Each hold-down clamp of a welding table stands in a table hole on this piece. Heights are from the table's face.

- The bore is 28 mm through 15 mm plate, with a 12 mm cylindrical land. The clamp is dropped in, turned and lifted out by hand, and has no other fastening.
- The nearest bore is 70.7 mm away and may hold another clamp. Stay within 65 mm diameter and 40 mm height.
- It carries an upright post on its axis, joined permanently: 42CrMo4 bar, 14 x 28 mm with 4 mm corner radii.
- The clamp pushes with 3500 N at 135 mm from the axis, along the post's 28 mm side. That is 472 Nm.
- 25,000 uses at full force.
- Spatter and damp.
- 2400 a year.

The joint to the post is the hard part: 472 Nm, many thousand times. The post stands in a socket 5 mm deep with 0.15 mm play a side. The socket's mouth has a 4 mm bevel, welded full and capped with a fillet, for a throat of 6 mm all round. The weld then sees 472,500 / (653 x 6) + 7 = about 130 N/mm². Its life is estimated at 40,000 uses and still has to be tested.

The steel is 42CrMo4 like the post, so both can be welded hot with matching filler and hardened as one.

The piece is turned, then its socket and bevel are milled. A collar 40 mm wide and 12 mm high rests on the table and leaves about 1 mm of rim outside the bevel. The spigot is 27.95 mm in diameter and 25 mm long, so it passes right through the plate, with a 2 mm lead-in. It is ground after hardening, then zinc plated and baked to drive out hydrogen.

CAD program (OpenSCAD, mm):

```openscad
// Clamp spigot. The post stands in a socket, whose bevel is welded full and capped with a fillet: a throat of 6 all round.

$fn = 96;

BORE = 28;
SHANK = BORE - 0.05;  // slides into the table's bore by hand
COLLAR_D = 40;
COLLAR_H = 12;
SPIGOT = 25;
SOCKET = 5;
WELD_BEVEL = 4;
POST_T = 14;
POST_W = 28;
POST_R = 4;
EYE_PLAY = 0.15;

r = SHANK / 2;
collar = COLLAR_D / 2;
eps = 0.01;

module body() {
    rotate_extrude()
        polygon([
            [0, -SPIGOT], [r - 2, -SPIGOT], [r, 2 - SPIGOT], [r, 0], [collar, 0],
            [collar, COLLAR_H - 0.5], [collar - 0.5, COLLAR_H], [0, COLLAR_H]
        ]);
}

// The post's outline with its play, widened by flare over the height h
module post_space(h, flare = 0) {
    corner_r = POST_R + EYE_PLAY;
    hull()
        for (x = [-1, 1], y = [-1, 1])
            translate([x * (POST_T / 2 - POST_R), y * (POST_W / 2 - POST_R), 0])
                cylinder(h = h, r1 = corner_r, r2 = corner_r + flare);
}

difference() {
    body();
    translate([0, 0, COLLAR_H - SOCKET])
        post_space(SOCKET + eps);
    translate([0, 0, COLLAR_H - WELD_BEVEL])
        post_space(WELD_BEVEL + eps, WELD_BEVEL + eps);
}
```
